- Red button that opens a breaker. The same shape in green must close it: 3,000 a year of each.
- Datum: pivot axis and button's middle; y to the rear, z up.
- Pivot pin 3.9 mm. Width free on it: 28 mm.
- Panel window: 28.2 wide, z −37.7 to −11.1. The panel's face is at y −17, and the button shouldn't stand out of it. Above the window the panel's back is at y −12.5, and stops the button at rest. The panel is IP30: a 2.5 mm rod mustn't get in beside the button.
- Opening: lift a 7 mm wide paddle in the button's middle plane. Its front edge is at y 20, with the underside at z 16.5, and must rise to 19.5.
- Closing: push a 2 mm plate's round nose (radius 3, at y −3, z −27.5, about 10 mm left of the middle) to the rear.
- Return spring: 6.5 outside, 5.3 inside, standing at y 11 under a shelf at z 28.
- Swing 16.5 degrees. Flame-retardant.

Pressing below the pivot swings anything behind it upward, so the button is a rocker. The finger face hangs in the window, and an arm about 3 mm thick runs 30 mm to the rear.

The arm's end rises to z 13.1 at rest. At full swing its rounded top reaches 27.2 x sin 16.5° + 10.4 x cos 16.5° + 2.7 = 20.4 mm, enough to lift the paddle past 19.5. A 2.4 mm peg on the arm keeps the spring from slipping off, with about 1.5 mm of play all round. The spring pushes the face out again, until the step above it meets the panel's back.

The face is up to 26 mm wide, so it moves freely in the window, and it lies just behind the panel's front. Its lower edge reaches down to z −35.5, which leaves a gap of 2.2 mm to the window's edge at −37.7. If it ended at z −35, the gap would be 2.7 mm, 0.2 mm too wide for IP30. When the button is pressed, the face's lower corner swings down past the window's edge with about 1 mm to spare. The hub is 27.7 mm wide and guides the button on its pin.

The back is cored out to side walls of 2.1 to 2.9 mm, to avoid sink marks. A cross rib is left between the cores at the height of the closing plate's nose. Both colours therefore come from one mould. PC-ABS V0 is tough and flame-retardant. The 4 mm pivot hole is drilled afterwards.

The part in CadQuery (millimetres):

```python
"""Open button."""

import cadquery as cq

DEEP_DRAFT = 0.5
BUTTON_PIVOT = (4, 266)
BUTTON_SPRING_Y = 15


def mirrored(points):
    """A half outline and its mirror image about the second axis."""
    return [*points, *((-p[0], *p[1:]) for p in reversed(points))]


def from_pivot(point, pivot):
    return point[0] - pivot[0], point[1] - pivot[1]


def outline(*points):
    """A polygon; a third number at a corner rounds it."""
    sketch = cq.Sketch().face(cq.Wire.makePolygon([cq.Vector(*p[:2]) for p in points], close=True))
    for p in points:
        if len(p) > 2:
            corner = cq.selectors.NearestToPointSelector((p[0], p[1], 0))
            sketch = sketch.reset().vertices(corner).fillet(p[2])
    return sketch.reset()


def slab(half, *points):
    """A (y, z) outline extruded to both sides of the middle plane."""
    return cq.Workplane("YZ", origin=(-half, 0, 0)).placeSketch(outline(*points)).extrude(2 * half)


def pockets(width, height, *centres):
    """Rectangles with rounded corners."""
    return cq.Sketch().push(centres).rect(width, height).reset().vertices().fillet(1).reset()


face = [(-2, 271), (-4.5, 270.9, 3), (-8.5, 260), (-8.5, 256.5), (-6, 256.5, 0.6), (-6, 254.6, 0.8), (-12.5, 249, 1), (-11.3, 240, 20), (-12.2, 230.6, 1), (-2, 230.5)]  # its lower edge keeps a 2.5 rod out of the window
hub = [(-2, 256), (9, 262), (9, 270.8, 4), (-2, 271)]
back = [(6, 6), (-7, 6), (-10.3, -6.8, 0.8), (-8, -7.6, 0.8), (-8, -12.4, 2), (-13.7, -17.4, 1.5), (-12.9, -26, 20), (-13.6, -36), (6, -36)]

cores = (
    cq.Workplane("XZ", origin=(0, 5, 0))
    .placeSketch(pockets(9.1, 14.4, (6.45, -4.8), (-6.45, -4.8)))
    .extrude(20, taper=DEEP_DRAFT)
)
# the rib between them pushes the closing lever
for height, z in ((4.9, -30.25), (14, -18)):
    cores = cores.union(
        cq.Workplane("XZ", origin=(0, -6, 0))
        .placeSketch(pockets(10, height, (5.7, z), (-5.7, z)))
        .extrude(9, taper=DEEP_DRAFT)
    )
cores = cores.intersect(slab(12, *back))

button = slab(13, *[(*from_pivot(p, BUTTON_PIVOT), *p[2:]) for p in face])
button = button.union(slab(13.85, *[(*from_pivot(p, BUTTON_PIVOT), *p[2:]) for p in hub]))
button = button.union(
    slab(2, (0, -5.5), (30.2, -1.35, 5), (29.8, 13.1, 2.7), (24.8, 13.1, 2.7), (20, 4.5, 3), (0, 4.5))
)

plan = mirrored([(12.8, -17), (13, -6), (13.85, -6), (13.7, 5), (1.7, 5, 1), (1.4, 31)])
button = button.intersect(
    cq.Workplane("XY", origin=(0, 0, -36)).placeSketch(outline(*plan)).extrude(50)
)
button = button.cut(cores)

spring_peg = (
    cq.Workplane("XY", origin=(0, BUTTON_SPRING_Y - BUTTON_PIVOT[0], 4.5))
    .circle(2.4 / 2)
    .extrude(2.5, taper=5)
)
button = button.union(spring_peg)

result = button.cut(cq.Workplane("YZ", origin=(-14, 0, 0)).circle(4 / 2).extrude(28))
```
